A toy robot's face plugs into a swivelling stem at the front, and the child also steers a wheel by it. The stem's hole is 3.0 mm wide and 8 mm deep, and its top is the seat from which heights are taken. The stem turns in a 6.7 mm hole of a lug, whose top lies 0.3 mm below the seat; the face must keep the stem from dropping out of it. Two round stickers of 20 mm make the eyes. Behind the swivel axis the deck's edge lies 18 mm away at seat level and 21 mm away at its top, 6 mm higher; the face must swing at least 30° each way before it touches. A link also sweeps over the face, round a centre 80 mm behind the axis. Its underside is 32 mm above the seat at a radius of 96 mm and falls to 21 mm at 122 mm. A child presses the face in with about 60 N. Yearly need: 50,000, for indoor play.

The face has to be wide enough to read as eyes and to give a grip, yet swing between the deck and the link. I mould it in one piece in translucent ABS.

Two 27 mm eyes stand 20.8 mm to each side of the pin, with their tops 29 mm above the seat. That lets the face turn 36.5° each way and leaves about 3 mm under the link. Each sticker lies in a 20.4 mm dial, 1.6 mm below the rim, where fingers do not catch its edge. A nose and snout join the eyes over the pin. The nose's flat foot is about 9 mm wide, so it cannot follow the stem down through the lug.

The piece is hollow from behind, with most walls about 1.5 mm. The bridges between nose and eyes, the rims round the dials and the pin are about 3 mm thick and cool last, so they set the cooling time and may show slight sinks. The pin is 7.5 mm long and slightly thinner than its hole. Four V-shaped ribs near its root are 0.15 mm tight and flatten under a child's push. At 60 N the 2.9 mm pin carries 60 / 6.6 = 9 MPa, if the push is straight over it. Just before the face seats, the same push 3 mm to one side would bend the pin at 60 × 3 / 2.4 = 75 MPa, more than the 65 MPa or so that ABS bears in bending. So the instructions must show the thumb on the nose, over the pin, and never on one eye. The mould parts through the pin's axis.

The model, in FreeCAD:

```python
"""Eye piece. It looks along +z and stands on y = 0; hollow from behind."""

import FreeCAD as App
import Part
from FreeCAD import Vector
from math import copysign, radians, sin, tan

DRAFT = 1
FINE_DRAFT = 0.6
SLIP = 0.1
RIB_R = 0.3
HAND_CRUSH, RIB_LAND, RIB_ANGLE = 0.15, 0.05, 60  # the pin's V ribs: how tight they are on the diameter, the width of their crest, the angle of the V
PLUG_D = 3
PLUG_L = 7.5
PLUG_GRIP = 3
EYE_X, EYE_Y, EYE_D, EYE_BACK, EYE_FACE, EYE_RIM, EYE_WALL, EYE_NOTCHES = 20.8, 15.5, 27, 4, 2.4, 4, 1.5, 10
STICKER_D = 20
NOSE_D, NOSE_Y, NOSE_L, SNOUT_D, SNOUT_Y, SNOUT_L = 13, 9.6, 6.5, 10, 8, 15.5

ORIGIN, X_AXIS, Z_AXIS = Vector(0, 0, 0), Vector(1, 0, 0), Vector(0, 0, 1)


def lean(height, angle=DRAFT):
    """How far a drafted wall moves over that height."""
    return height * tan(radians(angle))


def rectangle(width, length, at=(0, 0)):
    """The corners of a rectangle centred on a point, counter-clockwise."""
    x, y = at
    return [(x - width / 2, y - length / 2), (x + width / 2, y - length / 2),
            (x + width / 2, y + length / 2), (x - width / 2, y + length / 2)]


def outline(*corners):
    """A polygon of (x, y) corners; (x, y, radius) rounds one."""
    points = [Vector(c[0], c[1], 0) for c in corners]
    bends = []
    for i, corner in enumerate(corners):
        p = points[i]
        if len(corner) == 2:
            bends.append((p, None, p))
            continue
        radius = corner[2]
        back = (points[i - 1] - p).normalize()
        ahead = (points[(i + 1) % len(points)] - p).normalize()
        half = back.getAngle(ahead) / 2
        middle = (back + ahead).normalize()
        bends.append((p + back * (radius / tan(half)),
                      p + middle * (radius / sin(half) - radius),
                      p + ahead * (radius / tan(half))))
    edges = []
    for (first, middle, last), following in zip(bends, bends[1:] + bends[:1]):
        if middle is not None:
            edges.append(Part.Arc(first, middle, last).toShape())
        edges.append(Part.LineSegment(last, following[0]).toShape())
    return Part.Wire(edges)


def taper(corners, start, end, angle=DRAFT):
    """Feature: the counter-clockwise outline at height start, drafted so that it narrows toward height end."""
    inset = lean(abs(end - start), angle)
    points = [Vector(c[0], c[1], 0) for c in corners]
    narrow = []
    for i, corner in enumerate(corners):
        a = (points[i] - points[i - 1]).normalize()
        b = (points[(i + 1) % len(points)] - points[i]).normalize()
        n1, n2 = Vector(-a.y, a.x, 0), Vector(-b.y, b.x, 0)
        p = points[i] + (n1 + n2) * (inset / (1 + n1.dot(n2)))
        narrow.append((p.x, p.y, *[radius - inset for radius in corner[2:]]))
    sections = [outline(*corners).translated(Vector(0, 0, start)),
                outline(*narrow).translated(Vector(0, 0, end))]
    return Part.makeLoft(sections, True, True)


def turn(*profile):
    """Feature: a profile of (radius, height) corners revolved about z."""
    face = Part.Face(outline(*profile)).rotated(ORIGIN, X_AXIS, 90)
    return Part.makeSolid(face.revolve(ORIGIN, Z_AXIS, 360))


def peg(diameter, start, end, angle=FINE_DRAFT, tip=0):
    """Feature: a round boss, pin or cored hole that narrows from start to end; tip chamfers its end."""
    r, way = diameter / 2 - lean(abs(end - start), angle), 1 if end > start else -1
    nose = [(r, end - way * tip), (r - tip, end)] if tip else [(r, end)]
    return turn((0, start), (diameter / 2, start), *nose, (0, end))


def hand_ribs(radius, start, end, count=4):
    """Feature: crush ribs whose flanks are cut to a V, so that a child's thumb flattens them."""
    half = RIB_LAND / 2 + lean(RIB_R, RIB_ANGLE / 2)
    apex = half / tan(radians(RIB_ANGLE / 2))
    vee = Part.Face(outline((apex, 0), (0, half), (-apex, 0), (0, -half)))
    vee = vee.translated(Vector(0, 0, start)).extrude(Vector(0, 0, end - start))
    rib = peg(2 * RIB_R, start, end, 0, 0.2).common(vee)
    rib = rib.translated(Vector(-radius, 0, 0))  # keeps the seam of the round inside the peg
    return [rib.rotated(ORIGIN, Z_AXIS, i * 360 / count) for i in range(count)]


def ribbed_peg(diameter, start, end, grip, count=4):
    """Feature: a peg for a hole of that diameter, with V ribs over the length grip at its root."""
    pin = peg(diameter - SLIP, start, end, tip=0.4)
    ribs = hand_ribs((diameter + HAND_CRUSH) / 2 - RIB_R, start, start + copysign(grip, end - start), count)
    return pin.fuse(ribs).removeSplitter()


def plug():
    """Feature: the pin, along -y, by which the face sits in its stem."""
    return ribbed_peg(PLUG_D, 0.5, -PLUG_L, PLUG_GRIP + 1).rotated(ORIGIN, X_AXIS, -90)


def nose(inset, start, end):
    """Feature: the drafted nose, a round on a foot with leaning flanks."""
    x = NOSE_D / 2 - inset
    dome = peg(2 * x, start, end, DRAFT)
    dome = dome.rotated(ORIGIN, Z_AXIS, -90).translated(Vector(0, NOSE_Y, 0))  # the seam lies inside the foot
    drop = 0.8  # the flanks end this far below the middle of the round, inside it
    shoulder = x - drop * 1.2 / (NOSE_Y - inset)
    foot = taper([(x - 1.2, inset, 0.8), (shoulder, NOSE_Y - drop),
                  (-shoulder, NOSE_Y - drop), (-x + 1.2, inset, 0.8)], start, end)
    return dome.fuse(foot).removeSplitter()


r, dial = EYE_D / 2, STICKER_D / 2 + 0.2
eye = turn((r - EYE_WALL, -EYE_BACK), (r - lean(EYE_BACK), -EYE_BACK, 0.4), (r, 0), (r - 0.1, EYE_RIM - 1.2), (dial + 1.9, EYE_RIM),
           (dial + 0.3, EYE_RIM), (dial, EYE_FACE), (0, EYE_FACE), (0, EYE_FACE - EYE_WALL), (r - EYE_WALL - 0.1, EYE_FACE - EYE_WALL, 1.6))
notch = taper(rectangle(3.4, 4.2, (r, 0)), EYE_RIM, EYE_FACE - 0.9, 5)
eye = eye.cut([notch.rotated(ORIGIN, Z_AXIS, i * 360 / EYE_NOTCHES) for i in range(EYE_NOTCHES)])

piece = nose(0, 0, -EYE_BACK).fuse(nose(0, 0, NOSE_L))
bridge = rectangle(2 * (EYE_X - r + 4), 7.4, (0, NOSE_Y + 0.8))
piece = piece.fuse([taper(bridge, 0, end) for end in (-1, 2)]).removeSplitter()

places = [Vector(-EYE_X, EYE_Y, 0), Vector(EYE_X, EYE_Y, 0)]
room = Part.makeCylinder(EYE_D / 2 - 1, EYE_BACK + EYE_RIM, Vector(0, 0, -EYE_BACK))
piece = piece.cut([room.translated(place) for place in places])
piece = piece.fuse([eye.translated(place) for place in places])

snout = turn((0, NOSE_L), (SNOUT_D / 2, NOSE_L), (SNOUT_D / 2 - 1.2, SNOUT_L, 1), (2.4, SNOUT_L), (2, SNOUT_L - 0.7), (0, SNOUT_L - 0.7))
piece = piece.fuse([snout.translated(Vector(0, SNOUT_Y, 0)), plug()]).removeSplitter()

piece = piece.cut(nose(EYE_WALL, -EYE_BACK, NOSE_L - EYE_WALL))
core = peg(SNOUT_D - 2 * EYE_WALL + 0.3, NOSE_L - EYE_WALL, SNOUT_L - 0.7 - EYE_WALL, 7.5)
piece = piece.cut(core.translated(Vector(0, SNOUT_Y, 0)))

result = piece.removeSplitter()
Part.show(result)
```
